- The tail of a small toy unicorn, fitted from outside after the body is closed.
- Datum: the floor of a socket in the body's back. On it is a pilot hole, 1.6 mm wide with a 0.3 mm lead-in, which runs 5.4 mm right through its boss and is the axis for all positions.
- The socket is oblong, 9.6 mm wide and 5.6 mm high just above its floor, with its centre 1.5 mm to the right of the axis as seen from the toy's front. The sloping skin meets it about 3 mm from the floor at the lower edge and 9 mm at the upper.
- The table is 16.8 mm below the axis. A battery door starts 6.2 mm above it and must open with the tail in place.
- Test loads of 70 N, backward and downward, act 14 mm from the datum and 4 mm below the axis.
- It must not turn. 200,000 a year.

An oblong socket already stops rotation, so one screw can do the rest. The stem is 9.4 × 5.4 mm behind the 0.3 mm lead-in at its tip, with 0.1 mm of play a side, and rests on the socket's floor. A 2 × 18 mm thread-forming screw runs through it and reaches 4.6 mm into the body. Between the hole's 0.3 mm lead-in and the screw's 1.6 mm point, 2.7 mm of full thread bites. The backward pull acts 4 mm below the screw and tips the stem on the upper edge of its tip, 2.4 mm above the screw. If the socket's walls don't help, the screw carries 70 × (4 + 2.4) / 2.4 = 187 N: 187 / (π × 2 × 2.7) = 11 MPa on the thread. The screw's head sits in a well in the tail's back.

A downward pull acts about 11 mm beyond the socket's lower lip. On the stem's section that gives 70 × 11 / 34.5 = 22 MPa, which ABS carries. The same pull prises the stem off the floor, on the lower edge of its tip. If the screw alone resists, it carries 70 × 14 / 2.4 = 408 N, or 24 MPa on the thread. ABS shears at about 25 MPa, which leaves almost nothing to spare; the socket's walls help only once the play is used up. Pull the first moulded tails downward to prove it.

The tail itself is a curved leaf about 16 mm long, 12 mm high and 4.4 mm thick. It ends 4 mm above the axis, below the door, and stays about 8.5 mm off the table.

It is injection moulded. Beside the screw's way, a second hole of 2.2 mm cores the stem and keeps its walls more even.

CAD program (CadQuery, mm):

```python
"""Tail. The origin is on the screw's axis, 14 mm behind the socket's floor, which is at y = -14.
x runs to the right as seen from the toy's front, y backward and z up."""

import math
import cadquery as cq

DRAFT = math.tan(math.radians(0.6))  # of the stem and its holes
LEAD = 0.3  # lead-in chamfers
PLAY = 0.1
WELL_D = 4.4
SCREW_D = 2
TAIL_Y = 24
TAIL_SEAT_Y = 10
TAIL_STEM, TAIL_STEM_AT, TAIL_CORE = (9.4, 5.4), 1.5, (3.6, 2.2)  # an oblong stem, which can't turn; place and diameter of its core
TAIL_SCREW_Y = 23.4
TAIL = [(7.2, -1.4, 0, 0.4), (6.6, -3.4, 1.8, 1.3), (5, -5.8, 3.4, 1.9), (2.5, -7.6, 4, 2.2), (-0.5, -8.1, 3.6, 2.2), (-3.5, -7.4, 2.4, 2.1), (-6, -5.6, 0.8, 1.8), (-8, -3.4, -1, 1),
        (-8.6, -2.5, -1.7, 0.4)]  # along, lower edge, upper edge, half thickness


def turned(profile, x=0, z=0):
    """A round body along y from its (radius, y) points."""
    return (
        cq.Workplane("XY", origin=(x, 0, z))
        .polyline([(0, profile[0][1]), *profile, (0, profile[-1][1])])
        .close()
        .revolve(360, (0, 0, 0), (0, 1, 0))
    )


def post(d, y0, y1, x=0, z=0, draft=DRAFT):
    """A round boss or bore along y, d across at y0, that widens toward y1."""
    return turned([(d / 2, y0), (d / 2 + abs(y1 - y0) * draft, y1)], x, z)


def leaf_form(rows):
    """A smooth body along x through ellipses (x, lower edge, upper edge, half thickness)."""
    sections = [
        cq.Wire.makeEllipse(
            (high - low) / 2, thick,
            cq.Vector(x, 0, (low + high) / 2), cq.Vector(1, 0, 0), cq.Vector(0, 0, 1),
        )
        for x, low, high, thick in rows
    ]
    return cq.Workplane(obj=cq.Solid.makeLoft(sections))


def tail_stem(more, y0, y1):
    """The tail's stem along y with its tip at y0, larger by more a side."""
    length, width = TAIL_STEM
    tip, top = more - LEAD, more + (y1 - y0) * DRAFT
    return (
        cq.Workplane("XZ", origin=(TAIL_STEM_AT, y0, 0))
        .slot2D(length + 2 * tip, width + 2 * tip)
        .workplane(offset=-LEAD)
        .slot2D(length + 2 * more, width + 2 * more)
        .workplane(offset=-(y1 - y0 - LEAD))
        .slot2D(length + 2 * top, width + 2 * top)
        .loft(ruled=True)
    )


def tail_well():
    """The way of the tail's screw, and the well for its head."""
    head_y, seat = TAIL_SCREW_Y - TAIL_Y, TAIL_SEAT_Y - TAIL_Y
    return turned([(SCREW_D / 2 + PLAY, seat), (SCREW_D / 2 + PLAY + (head_y - seat) * DRAFT, head_y), (WELL_D / 2 - PLAY, head_y), (WELL_D / 2, 5)])


seat = TAIL_SEAT_Y - TAIL_Y
result = (
    leaf_form(TAIL)
    .union(tail_stem(0, seat, -0.3))
    .cut(tail_well())
    .cut(post(TAIL_CORE[1], -1, seat - 1, TAIL_CORE[0]))
)
```
